A 68 kg outdoor inspection robot needs its main hull, 100 a year; measure from the ground midway between the axles, with y rearward. Four axle units bolt to its sides at y ±160, 150 mm up, each with a 56 mm barrel, four M6 on a 76 mm circle (20 degrees anticlockwise from vertical, seen from outside) and four M5 on 70 (45 degrees), and each brings in 334 N upward and 267 N sideways from a tyre of 150 mm radius, centred 242 mm off the middle with its inner face at 189. Welded end panels meet the sides at y −212 and 248 and slant in to y ±324, a rim plate is welded on top at 314, and the floor, 95 mm up, must rise toward both ends and let in a 270 × 212 mm battery from below, with 8 mm of fore-and-aft slide and a gasketed cover around it. The cover hangs on four 8 mm studs and is held by twelve M5 screws. An equipment tray stands on four M5 studs in the floor, at x ±153 and y ±80, and a motor driver hangs on four M4 studs in each side, at y ±70, 259 and 299 mm up. The front ramp takes a bumper on four M5 screws at x ±35 and ±105, 133 mm up, with a 6 mm hole for its wire between them. Each ramp holds two drop sensors in 20 × 16 mm slots, turned 38 degrees outward: at x ±90, 165 mm up in front, and at x ±106, 138 mm up behind. Welded gussets close the four small gaps in the floor between the sides' ends and the ramps' feet.

Floor, both side walls and both end ramps come from one sheet of 4 mm 5052-H32 aluminium, laser-cut and bent, so floor, walls and ramps need no seam between them. 5052 takes the 4 mm inside bends cold, and welds well. The ramps rise at 45 degrees and are bent before the sides. Powder coat follows the welding.

The walls stand 370 mm apart outside, which leaves 4 mm to the tyres. At the wall a wheel's worst moment is 334 × 0.057 + 267 × 0.15 = 59 N m. Shared by four screws on the 76 mm circle, that is at most 0.8 kN a screw, light for M6.

The battery opening is 273 × 223 mm: 1.5 mm of play all round, plus the 8 mm slide. It leaves 40 mm of flat floor on each side for the cover's gasket, nuts and hanging studs.

The model, in FreeCAD:

```python
"""Tub."""

import math
import FreeCAD as App
import Part
from FreeCAD import Vector

X, Y, Z = Vector(1, 0, 0), Vector(0, 1, 0), Vector(0, 0, 1)
SIDES = (-1, 1)  # right, left
CLEAR = {1.6: 1.8, 3: 3.4, 4: 4.5, 5: 5.5, 6: 6.6, 8: 9}  # ISO 273 medium
CLINCH = {3: (4.2, 6.3, 1.5), 4: (5.4, 7.9, 2), 5: (6.4, 8.7, 2), 6: (8.7, 11, 4)}  # shank, body, height
TYRE_D = 300
WHEELBASE = 320
AXLE_Z = TYRE_D / 2
BARREL_D = 56
GEAR_CIRCLE = 70
WALL_CIRCLE, WALL_TURN = 76, 20
PLATE, TUB_X, FLOOR_Z, TUB_TOP, END_Y, END_BEND, RAMP = 4, 185, 95, 314, 328, 8, 45
NOSE, TAIL = (212, 111, 234), (248, 118, 262)  # end of the side wall, half width of the end wall, start of the ramp
DROP_PORTS = ((90, 165), (106, 138))
WEDGE_KEY = (20, 16)
WEDGE_TURN = 38
SHELL_T = 3
COAX = 2.5
GROMMETS = ((6, [(0, 0, 3)], PLATE), (16, [(1.5, 1.5, 5), (-3.2, 0.5, COAX), (0, -3.2, COAX)], SHELL_T))  # hole, its cables, wall
BUMPER_SCREW_X, BUMPER_SCREW_Z = (-105, -35, 35, 105), 133
BATTERY = (270, 212, 84)
BATTERY_PLAY = 1.5
TRAY_STUD = (153, 80)
BELLY_SCREW = (150, 122)
BELLY_PITCH = (45, 40)
HANGER_Y = 62
HANGER_D = 8
BELLY_SLIDE = 8
DRIVER_Z = 279
DRIVER_STUD = (70, 20)


def frame(origin, z=Z, x=None):
    turn = App.Rotation(x, z.cross(x), z, "ZXY") if x else App.Rotation(Z, z)
    return App.Placement(Vector(*origin), turn)


def circle_of(d, count=4, start=45):
    return [(d / 2 * math.cos(a), d / 2 * math.sin(a)) for a in (math.radians(start + 360 * k / count) for k in range(count))]


def corners(half, at=(0, 0)):
    return [(at[0] + i * half[0], at[1] + j * half[1]) for i in SIDES for j in SIDES]


def both_sides(half):
    return [*half, *[Vector(-p.x, p.y, p.z) for p in half[::-1]]]


def tan(angle):
    return math.tan(math.radians(angle))


def outline(points):
    return Part.Face(Part.makePolygon([*points, points[0]]))


AXLES = [frame((s * (TUB_X - PLATE), e * WHEELBASE / 2, AXLE_Z), X * s, Z) for s in SIDES for e in SIDES]  # right front, right rear, left front, left rear
RAMP_WAY = Vector(0, math.cos(math.radians(RAMP)), math.sin(math.radians(RAMP)))
RAMP_TANGENT = 2 * PLATE * tan(RAMP / 2)


def cheek(end):
    """The inner face of an end panel's wing, for y > 0: where it starts, its direction, and its flat length."""
    start, corner = Vector(TUB_X - PLATE, end[0], 0), Vector(end[1], END_Y - PLATE, 0)
    span = corner - start
    way = span * (1 / span.Length)
    return start, way, span.Length - END_BEND * math.tan(way.getAngle(Vector(-1, 0, 0)) / 2)


def cheek_x(end, y):
    start, way, _ = cheek(end)
    return start.x + (y - start.y) * way.x / way.y


def on_ramp(x, z, e=-1):
    end = TAIL if e > 0 else NOSE
    return frame((x, e * (end[2] + (z - FLOOR_Z) / tan(RAMP)), z), Vector(0, e * RAMP_WAY.z, -RAMP_WAY.y), X * -e)


def through(place, d):
    """A drill through the plate whose outer face lies at the place, with z pointing out of the metal."""
    out = place.Rotation.multVec(Z)
    return Part.makeCylinder(d / 2, PLATE + 2, place.Base + out, out * -1)


def on_axles(points):
    return [a * App.Placement(Vector(x, y, PLATE), App.Rotation()) for a in AXLES for x, y in points]


def under_floor(points):
    return [frame((x, y, FLOOR_Z), Z * -1) for x, y in points]


TRAY_STUDS = under_floor(corners(TRAY_STUD))
DRIVER_STUDS = [frame((s * TUB_X, y, z), X * s) for s in SIDES for y, z in corners(DRIVER_STUD, (0, DRIVER_Z))]
WALL_SCREWS = on_axles(circle_of(WALL_CIRCLE, start=WALL_TURN))
REDUCER_SCREWS = on_axles(circle_of(GEAR_CIRCLE))  # driven from outside, through wall and housing
BUMPER_SCREWS = [on_ramp(x, BUMPER_SCREW_Z) for x in BUMPER_SCREW_X]
EDGE_WIRE = on_ramp(0, BUMPER_SCREW_Z)
DROP_SEATS = [
    on_ramp(s * x, z, e) * App.Placement(Vector(), App.Rotation(Z, 90 + s * e * WEDGE_TURN))
    for e, (x, z) in zip(SIDES, DROP_PORTS) for s in SIDES
]  # x points up the ramp and outward
BELLY_BOLTS = under_floor(corners(BELLY_SCREW) + corners((BELLY_PITCH[0], BELLY_SCREW[1])) + corners((BELLY_SCREW[0], BELLY_PITCH[1])))
HANGERS = under_floor(corners((BELLY_SCREW[0], HANGER_Y)))


def battery_opening():
    length, width = BATTERY[0] + 2 * BATTERY_PLAY, BATTERY[1] + 2 * BATTERY_PLAY + BELLY_SLIDE
    height = PLATE + 2
    box = Part.makeBox(length, width, height, Vector(-length / 2, -width / 2, FLOOR_Z - 1))
    return box.makeFillet(6, [e for e in box.Edges if abs(e.Length - height) < 1e-6])


def ramp_foot(end):
    """Where the ramp's flat begins, for y > 0, and its half width there."""
    foot = Vector(0, end[2], FLOOR_Z) + RAMP_WAY * RAMP_TANGENT
    return foot, cheek_x(end, foot.y)


def trough(half, z, radius):
    """A block as long as the side walls, with its two long bottom edges rounded."""
    box = Part.makeBox(2 * half, NOSE[0] + TAIL[0], TUB_TOP - z, Vector(-half, -NOSE[0], z))
    edges = [e for e in box.Edges if abs(abs(e.CenterOfMass.x) - half) < 1e-6 and abs(e.CenterOfMass.z - z) < 1e-6]
    return box.makeFillet(radius, edges)


def wedge_slot():
    r = WEDGE_KEY[1] / 2
    x = WEDGE_KEY[0] / 2 - r
    wire = Part.Wire([
        Part.LineSegment(Vector(-x, -r, 1), Vector(x, -r, 1)).toShape(),
        Part.Arc(Vector(x, -r, 1), Vector(x + r, 0, 1), Vector(x, r, 1)).toShape(),
        Part.LineSegment(Vector(x, r, 1), Vector(-x, r, 1)).toShape(),
        Part.Arc(Vector(-x, r, 1), Vector(-x - r, 0, 1), Vector(-x, -r, 1)).toShape(),
    ])
    return Part.Face(wire).extrude(Vector(0, 0, -PLATE - 2))


side, bend = TUB_X, PLATE
tub = trough(side, FLOOR_Z, bend + PLATE).cut(trough(side - PLATE, FLOOR_Z + PLATE, bend))

for e, end in zip(SIDES, (NOSE, TAIL)):  # floor tongue, bend and ramp
    start, way, length = cheek(end)
    foot, half = ramp_foot(end)
    out = way.cross(Z)
    turn = math.degrees(out.getAngle(Y))
    corner = [start + way * length + (App.Rotation(Z, turn * k / 3).multVec(out) - out) * END_BEND for k in range(4)]  # it follows the end panel's bend
    root_y = e * (end[2] - RAMP_TANGENT)
    tongue = outline(both_sides([Vector(half, e * end[0], FLOOR_Z), Vector(half, root_y, FLOOR_Z)])).extrude(Z * PLATE)
    root = outline(both_sides([Vector(half, root_y, FLOOR_Z), Vector(half, root_y, FLOOR_Z + PLATE)]))
    root = root.revolve(Vector(0, root_y, FLOOR_Z + PLATE + bend), X * e, RAMP)
    slope = [Vector(p.x, e * p.y, foot.z + (p.y - foot.y) * tan(RAMP)) for p in [Vector(half, foot.y, 0), *corner]]
    ramp = outline(both_sides(slope)).extrude(Vector(0, -e * RAMP_WAY.z, RAMP_WAY.y) * PLATE)
    tub = tub.fuse([tongue, root, ramp]).removeSplitter()

tub = tub.cut(battery_opening())
holes = [through(p, CLINCH[5][0]) for p in BELLY_BOLTS] + [through(p, HANGER_D) for p in HANGERS]
holes += [through(p, BARREL_D + 0.6) for p in on_axles([(0, 0)])]
holes += [through(p, CLEAR[6]) for p in WALL_SCREWS] + [through(p, CLEAR[5]) for p in REDUCER_SCREWS]
holes += [through(p, 5) for p in TRAY_STUDS] + [through(p, 4) for p in DRIVER_STUDS]  # clinch studs; the powder coat seals their heads
holes += [through(p, CLEAR[5]) for p in BUMPER_SCREWS] + [through(EDGE_WIRE, GROMMETS[0][0])]
holes += [wedge_slot().transformed(p.toMatrix()) for p in DROP_SEATS]
tub = tub.cut(holes)

result = tub
Part.show(result)
```
